- Job: keep gear oil out of the central cable way of a robot's turning base, and carry the bearing of a gear that spins round it.
- Depths are measured down from the top of the frame's deck.
- Frame: a 134 mm bore through the deck, 16 mm long.
- Gear bearing: 130 × 165 × 18 mm, from 26 to 44 mm deep. It goes on from below and must stay there under a 10 kg gear.
- Hollow reducer: a 140 mm bore, from 48 to 186 mm deep.
- Lip seal in the fixed base: for a 125 mm shaft, from 189 to 201 mm deep. This part enters it from above.
- Inside hangs a plastic cable guard, 114.6 mm across. Its 133 mm flange rests on this part's upper end, 7 mm above the deck.
- Motion: ±170° at 100°/s against the seal; the gear turns at about 500 rpm.
- Surroundings: gear oil, 5 to 50 °C.
- Needed: 1,500 a year.

One tube has to hold in the frame, seat a bearing and run in a seal, so I turn it from C45 tube and grind those three places. That alone leaves the seal's track too soft: the tube comes with about 200 HB, and the lip wants at least 45 HRC. So the lowest 25 mm is induction-hardened to 55 HRC, about 1 mm deep, and ground afterwards, because the heat warps it a little.

The outside grows upward in steps of 125, 130 and 138 mm, and ends in a step of 134 mm for the frame. The bearing then passes the seal's track with 2.5 mm to spare all round and cannot scratch it. It stops against the 138 mm collar, and a snap ring in a 128 mm groove holds it from below.

A plain 134 mm step is too low to stop it. Its 0.8 mm chamfer leaves a flat up to 132.45 mm, and the bearing's own rounded corner takes up at least 132.2 mm of that; the bearing needs a shoulder of 136 mm. So the collar has 138 mm, from 18 to 26 mm deep, and its flat reaches 136.4 mm. It can't pass the deck's bore, so the tube goes in from below.

The top step is 0.05 mm over the frame's bore, so it presses in without screws and closes the joint. The bore is 115 mm, which passes the cable guard and leaves a 5 mm wall at the seal.

The tube is 214 mm long and ends 6 mm below the seal. Its lower end tapers to 119.5 mm, so it opens the lip instead of folding it.

The model, in CadQuery:

```python
"""Sealing tube. z = 0 is its lower end, 207 mm below the top of the deck, and z points up."""

import math
import cadquery as cq

LEAD_SLOPE = math.tan(math.radians(30))
SNUG = 0.016
TIGHT = 0.05
CENTRE_BEARING = (130, 165, 18)
BASE_SEAL = (125, 160, 12)
# The lowest 25 mm is induction-hardened to 55 HRC, then ground. The 138 mm collar is the bearing's shoulder
SEALING_TUBE = ((BASE_SEAL[0], 157), (CENTRE_BEARING[0] + SNUG, 24), (138, 8), (134 + TIGHT, 25))  # (diameter, length)
BORE = 115
EDGE = 0.8
CONE = 119.5  # the diameter at which the entry cone of the lip seal starts, to DIN 3760
CENTRE_GROOVE = (128, 160.85, 2.15)  # diameter, z, width


def make_sealing_tube():
    seal, bearing, collar, top = (d / 2 for d, _ in SEALING_TUBE)
    z1 = SEALING_TUBE[0][1]
    z2 = z1 + SEALING_TUBE[1][1]
    z3 = z2 + SEALING_TUBE[2][1]
    z4 = z3 + SEALING_TUBE[3][1]
    outside = [
        (0, 0),
        (CONE / 2, 0),
        (seal, (seal - CONE / 2) / LEAD_SLOPE),
        (seal, z1),
        (bearing - EDGE, z1),
        (bearing, z1 + EDGE),
        (bearing, z2),
        (collar - EDGE, z2),
        (collar, z2 + EDGE),
        (collar, z3 - EDGE),
        (collar - EDGE, z3),
        (top, z3),
        (top, z4 - EDGE),
        (top - EDGE, z4),
        (0, z4),
    ]
    tube = (
        cq.Workplane("XZ")
        .polyline(outside)
        .close()
        .revolve(360, (0, 0), (0, 1))
        .faces(">Z")
        .workplane()
        .hole(BORE)
        .edges(cq.selectors.RadiusNthSelector(0))
        .chamfer(EDGE)
    )

    d, z, width = CENTRE_GROOVE
    groove = cq.Workplane("XY", origin=(0, 0, z)).circle(d).circle(d / 2).extrude(width)
    return tube.cut(groove)


result = make_sealing_tube()
```
